This shaft carries the torque of a geared motor out to the customer's machine. Distances run from its outer end.

- Customer's end: 30 k6 × 60 mm, key 8 × 7 × 50 starting at 5 mm, M10 centre thread.
- Seal for a 42 mm shaft: 68.5 to 78.5 mm.
- Bearing 6207 (bore 35): 81.5 to 98.5 mm, then a loose spacer to 106 mm.
- Gear wheel, bore 32 mm, key 10 × 8 × 22: 106 to 131 mm.
- Loose ring, bore 25.1 mm: 131 to 135 mm. Bearing 6205 (bore 25): 135 to 150 mm, held by a retaining ring.
- The wheel already hangs in the housing; the shaft, with its 6207, spacer and wheel key, is pressed through it from the customer's side.
- Loads: 56 N m peak; 4,200 N radial at 30 mm; 1,050 N axial.
- Needed: 3,000 a year, running in oil.

Because the shaft enters through the wheel, every diameter behind the 42 mm seal track steps down: 35, 32, 25 mm. The 42 mm shoulder also stops the 6207.

Bending peaks at the 6207: 4,200 N × 60 mm = 252 N m over 4,209 mm³ gives 60 MPa. Tempered 42CrMo4 carries that easily, so the bearings and the customer's end set the sizes.

The wheel seat has two parts. The first, 17 mm long behind its 2 mm relief, is 32.035 mm and grips by press. The last 6.5 mm are 31.95 mm, a sliding lead. The keyway runs into this lead, so the key finds its slot before the press begins.

The shaft is turned from bar, its two keyways are milled, the seal track is hardened, and the seats are ground between 60° centres. Reliefs 2 mm wide and 0.3 mm deep let the grinding wheel run out at the shoulders. A groove of 23.9 mm behind the 6205 takes the retaining ring.

The part in CadQuery (millimetres):

```python
"""Output shaft, along Z from its outer end at z = 0.

Names that end in _AT are distances behind the gear housing's output face, which lies at z = 65.
"""

from math import hypot, radians, tan
import cadquery as cq

LEAD_IN = 0.6
PRESS = 0.035
SEAT_LEAD = 0.05
JOURNAL_PRESS = 0.01
KEY_PRESS = 0.02
RING_PLAY, STACK_PLAY = 0.1, 0.15  # a retaining ring in its groove, and behind the pressed pieces that it backs up
RELIEF_WIDTH, RELIEF_DEPTH = 2, 0.3  # grinding relief at a shoulder
PITCH = {3: 0.5, 4: 0.7, 5: 0.8, 8: 1.25, 10: 1.5, 16: 1.5}
BEARINGS = {6207: (35, 72, 17), 6205: (25, 52, 15), 6204: (20, 47, 14), 6203: (17, 40, 12)}  # bore, outside, width
JOURNAL = {number: size[0] + JOURNAL_PRESS for number, size in BEARINGS.items()}
SHAFT_RINGS = {25: (23.9, 1.2, 3), 16: (15.2, 1, 2.2), 15: (14.3, 1, 2.2)}  # DIN 471: groove, thickness, width
OUTPUT_KEY = (8, 7, 50, 4)  # DIN 6885 A: width, height, length, depth in the shaft
WHEEL_KEY = (10, 8, 22, 5)
OUTPUT_SEAL = (42, 72, 10)
CENTRE = 5  # mouth of the grinding centre in the inner end; OUTPUT_CENTRE is that of the outer end
OUTPUT_WHEEL = (1.75, 49, 25, -1, 20)
SECOND_MESH_AT = 53.5
WHEEL_BORE = 32
TAPPED = {3: (5, 5.8), 4: (9, 10.5), 5: (8.5, 9.8), 8: (15.5, 18), 10: (24.5, 27)}  # depth of thread and of hole
END_D, END_LENGTH, SHOULDER_AT, KEY_FROM_END, OUTPUT_CENTRE = 30, 60, -5, 5, 13
OUTPUT_AT = SHOULDER_AT - END_LENGTH
OUTPUT_BEARING_AT, BRIDGE_BEARING_AT, OUTPUT_TAIL_AT = 16.5, 70, 88.5
OUTPUT_WHEEL_AT = SECOND_MESH_AT - OUTPUT_WHEEL[2] / 2
SUPPORT_RING_AT = OUTPUT_WHEEL_AT + OUTPUT_WHEEL[2]
WHEEL_LEAD_AT = SECOND_MESH_AT + (WHEEL_KEY[2] - WHEEL_KEY[0]) / 2 - 0.5
OUTPUT_RING_AT = BRIDGE_BEARING_AT + BEARINGS[6205][2] + STACK_PLAY


def measured_from(origin, corners):
    """Corners (diameter, distance behind the output face, chamfer) in the frame of a piece that starts at origin."""
    return [(d, at - origin, *edge) for d, at, *edge in corners]


OUTPUT_SHAFT = measured_from(OUTPUT_AT, [
    (0, OUTPUT_AT), (END_D + JOURNAL_PRESS, OUTPUT_AT, 1), (END_D + JOURNAL_PRESS, SHOULDER_AT), (OUTPUT_SEAL[0], SHOULDER_AT, 1.5), (OUTPUT_SEAL[0], OUTPUT_BEARING_AT, 0.3),
    (JOURNAL[6207], OUTPUT_BEARING_AT), (JOURNAL[6207], OUTPUT_WHEEL_AT - 1, LEAD_IN), (WHEEL_BORE + PRESS, OUTPUT_WHEEL_AT - 1), (WHEEL_BORE + PRESS, WHEEL_LEAD_AT),
    (WHEEL_BORE - SEAT_LEAD, WHEEL_LEAD_AT), (WHEEL_BORE - SEAT_LEAD, SUPPORT_RING_AT - 0.5, 1), (JOURNAL[6205], SUPPORT_RING_AT - 0.5), (JOURNAL[6205], OUTPUT_TAIL_AT, LEAD_IN), (0, OUTPUT_TAIL_AT)])
OUTPUT_GROOVES = measured_from(OUTPUT_AT, [
    (END_D - 2 * RELIEF_DEPTH, SHOULDER_AT - RELIEF_WIDTH, RELIEF_WIDTH), (35 - 2 * RELIEF_DEPTH, OUTPUT_BEARING_AT, RELIEF_WIDTH),
    (WHEEL_BORE - 2 * RELIEF_DEPTH, OUTPUT_WHEEL_AT - 1, RELIEF_WIDTH), (25 - 2 * RELIEF_DEPTH, SUPPORT_RING_AT - 0.5, RELIEF_WIDTH),
    (SHAFT_RINGS[25][0], OUTPUT_RING_AT - RING_PLAY, SHAFT_RINGS[25][1] + RING_PLAY)])
OUTPUT_KEYWAYS = [(OUTPUT_KEY, END_D, KEY_FROM_END + OUTPUT_KEY[2] / 2), (WHEEL_KEY, WHEEL_BORE, SECOND_MESH_AT - OUTPUT_AT)]


def chamfered(corners):
    """An outline of corners (diameter, z, chamfer) as points (diameter, z), with its chamfers cut."""
    points = []
    for k, (d, z, *edge) in enumerate(corners):
        for other in (corners[k - 1], corners[(k + 1) % len(corners)]) if edge else ():
            share = edge[0] / hypot((other[0] - d) / 2, other[1] - z)
            points.append((d + (other[0] - d) * share, z + (other[1] - z) * share))
        if not edge:
            points.append((d, z))
    return points


def turned(corners):
    """The solid of revolution about Z whose half section has these corners."""
    points = [(d / 2, z) for d, z in chamfered(corners)]
    return cq.Workplane("XZ").polyline(points).close().revolve(360, (0, 0), (0, 1))


def band(inner, outer, z, width):
    """A plain ring."""
    return turned([(inner, z), (outer, z), (outer, z + width), (inner, z + width)])


def tapped_hole(d):
    """A blind tapped hole from z = 0 downward, with the drill's point."""
    thread, hole = TAPPED[d]
    core = round(d - PITCH[d] + 0.01, 1)
    return turned([(0, 0), (d, 0), (d, -thread), (core, -thread), (core, -hole), (0, -hole - core / 2 * tan(radians(20)))])


def key_seat(key, d, z):
    """The floor of a keyway on +X, with its x along the shaft."""
    return cq.Plane(origin=(d / 2 - key[3], 0, z), xDir=(0, 0, 1), normal=(1, 0, 0))


def stepped_shaft(outline, grooves, keyways):
    shaft = turned(outline)
    for d, z, width in grooves:
        shaft = shaft.cut(band(d, d + 4, z, width))
    for key, d, z in keyways:
        shaft = shaft.cut(cq.Workplane(key_seat(key, d, z)).slot2D(key[2], key[0] - KEY_PRESS).extrude(key[1]))
    return shaft


def centre_hole(mouth, z, way):
    """A 60 degree centre in a shaft's end."""
    return turned([(0, z), (mouth, z), (0, z + way * mouth / 2 / tan(radians(30)))])


result = (
    stepped_shaft(OUTPUT_SHAFT, OUTPUT_GROOVES, OUTPUT_KEYWAYS)
    .cut(tapped_hole(10).rotate((0, 0, 0), (1, 0, 0), 180))
    .cut(centre_hole(OUTPUT_CENTRE, 0, 1))
    .cut(centre_hole(CENTRE, OUTPUT_SHAFT[-1][1], -1))
)
```
